Inside the column of a gear hobbing machine an upright shaft drives the hob, while the gear that takes its power travels up and down with the slide.
- Duty: 4 kW at 302 rpm, twice the torque at starting.
- Datum: the end face of the lower drive shaft. The upper shaft's end is 1,149 mm above it, in line. Both are 28 mm thick.
- Each joint is a sleeve coupling of 28 mm bore with an 8 mm keyway, for a key 8 x 7 x 32. The couplings' inner faces are 38 and 1,111 mm above the datum.
- The travelling gear has a bore splined 8 x 36 x 42 to ISO 14. It works between 203 and 688 mm.
- The part has no bearing of its own, and must not drift endways.
- Oil drips down it; 60 a year.

The torque is 4,000 / 31.6 = 126 N m. The weakest places are the 28 mm ends in the couplings: 16 x 126,000 / (π x 28³) = 29 MPa before the keyway, and double that at starting. I take 42CrMo4, which leaves room for the notch and wears well under a sliding hub.

The shaft is 1,147 mm long, which leaves 1 mm to each neighbour. Between its plain ends the splines run for 1,073 mm. They are wanted only where the gear travels, but this way the cutter runs straight out over the thinner ends, and the thick core keeps a slender shaft stiff.

The ends of the splines are also the shoulders. They stand between the two couplings with 0.2 mm of play, so the shaft stays put without a thrust bearing.

It is turned on a long lathe; splines and key seats are then milled. The splines are cut 0.04 mm thin, so the gear slides freely.

The model, in OpenSCAD:

```openscad
// Main spline shaft. z = 0 on its lower end, 1 mm above the datum.

$fn = 96;

RUN = 0.04;
SEAT = 28;
HUB = 37;
KEY_W = 8;
KEY_L = 32;
KEY_DEEP = 4;
SLEEVE_FLANGE = 20;
REACH = 96;
SPLINES = 8;
SPLINE_ROOT = 36;
SPLINE_D = 42;
SPLINE_W = 7;
END_PLAY = 0.2;
WHEEL_BACK = 74;
MAIN_Z = 450;
COLUMN_FLOOR = MAIN_Z + WHEEL_BACK + REACH;
LID_TOP = 1957;

MAIN_SHAFT_Z = [COLUMN_FLOOR + SLEEVE_FLANGE + HUB, LID_TOP - REACH - HUB];

module key_seat(z, d = SEAT, width = KEY_W, length = KEY_L, deep = KEY_DEEP) {
    translate([d / 2 - deep, 0, z])
        rotate([0, 90, 0])
            linear_extrude(deep + 1)
                hull()
                    for (side = [-1, 1])
                        translate([side * (length - width) / 2, 0])
                            circle(d = width);
}

module spline_section(play = 0) {
    intersection() {
        for (i = [0 : SPLINES - 1])
            rotate(i * 360 / SPLINES)
                translate([SPLINE_D / 2, 0])
                    square([10, SPLINE_W - play], center = true);
        circle(SPLINE_D / 2 - 4 * play);
    }
    circle((SPLINE_ROOT - play) / 2);
}

// A turned shaft with broken ends and its key seats.
module plain_shaft(length, keys = [], edge = 1) {
    r = (SEAT - RUN) / 2;
    difference() {
        rotate_extrude()
            polygon([
                [0, 0], [r - edge, 0], [r, edge],
                [r, length - edge], [r - edge, length], [0, length]
            ]);
        for (z = keys)
            key_seat(z);
    }
}

module main_spline_shaft() {
    length = MAIN_SHAFT_Z[1] - MAIN_SHAFT_Z[0];
    union() {
        plain_shaft(length, keys = [18, length - 18]);
        translate([0, 0, HUB])
            linear_extrude(length - 2 * HUB - END_PLAY)
                spline_section(RUN);
    }
}

main_spline_shaft();
```
